The electronics of an indoor service robot sit on a deck above its base plate. Four posts carry that deck.

- Base plate: 8 mm thick, with a 5.5 mm hole under each post.
- Deck: 3 mm sheet, with a 5.5 mm hole over each post. Its underside must lie 120 mm above the base plate, level all over.
- The posts stand at the corners of a rectangle of 224 x 172 mm.
- Load: about 1.5 kg of deck and electronics. The deck also steadies the foot of the robot's mast, which pushes it sideways with up to 90 N.
- The deck comes off for service, while the posts stay in place.
- Number needed: 600 a year.

The weight is nothing; the sideways push sets the diameter. A quarter of 90 N at 120 mm bends each post with 2.7 N m. In 12 mm bar that is 16 MPa, and the deck moves by about 0.2 mm at most.

Aluminium bar of 12 mm is used as it comes, with no turning on the outside. Each end is faced, chamfered, drilled and tapped M5. With 600 a year, that short cycle matters more than the metal. Facing sets the 120 mm, which keeps the deck level.

The threads are 12 mm deep at both ends, so the post has no right way up. Separate screws from above and below let the deck come off while the posts stay on the plate.

The part in build123d (millimetres):

```python
"""Deck post."""

from build123d import *

SKIRT_Z = 90
GROOVE_H = 10
HEM_TOP_Z = SKIRT_Z - GROOVE_H
PITCH = {3: 0.5, 4: 0.7, 5: 0.8, 6: 1, 8: 1.25}
LEAD = 0.5
BASE_Z = HEM_TOP_Z
DECK_Z = 200
POST_D = 12
POST_THREAD = 12
DOWN = (Align.CENTER, Align.CENTER, Align.MAX)
FAR = 600


def places(frame, points, z=0, under=False):
    """Places at points of a frame, z above it; under turns them upside down."""
    frame = Location(frame) if isinstance(frame, Plane) else frame
    return [frame * Pos(x, y, z) * Rot(180 * under, 0, 0) for x, y in points]


CENTRE = [(0, 0)]
POST_OUT = (0, [(POST_D, DECK_Z - BASE_Z)])


def floor_at(z):
    return Plane((0, 0, z), x_dir=(1, 0, 0), z_dir=(0, 0, -1))


def holes(d, points, frame=Plane.XY, depth=None):
    """Holes along the frame's z in the piece under way: through all, or so deep below the frame."""
    with Locations(*places(frame, points)):
        Cylinder(d / 2, depth or 2 * FAR, align=DOWN if depth else (Align.CENTER,) * 3, mode=Mode.SUBTRACT)


def blind_threads(d, points, frame, depth=POST_THREAD):
    holes(d, points, frame, depth)
    holes(d - PITCH[d], points, frame, depth + 3)


def steps(profile, inside=False, lead=LEAD):
    """The (r, z) corners of a stepped outside or bore, with a chamfer on each standing edge."""
    z, rows = profile
    points, way = [], -1 if inside else 1
    for k, (d, end) in enumerate(rows):
        r = d / 2
        first, last = (not 0 <= i < len(rows) or way * (d - rows[i][0]) > 0 for i in (k - 1, k + 1))
        points += [(r - way * lead, z), (r, z + lead)] if first else [(r, z)]
        points += [(r, end - lead), (r - way * lead, end)] if last else [(r, end)]
        z = end
    return points


def turn(outside, inside=None, lead=LEAD):
    """Revolves a stepped piece about z."""
    edge = steps(outside, lead=lead)
    bore = steps(inside, True, lead) if inside else [(0, edge[0][1]), (0, edge[-1][1])]
    revolve(Plane.XZ * Face(Wire.make_polygon(edge + bore[::-1])), Axis.Z)


with BuildPart() as post:
    turn(POST_OUT)
    for end in (floor_at(0), Plane.XY.offset(DECK_Z - BASE_Z)):
        blind_threads(5, CENTRE, end)

result = post.part
```
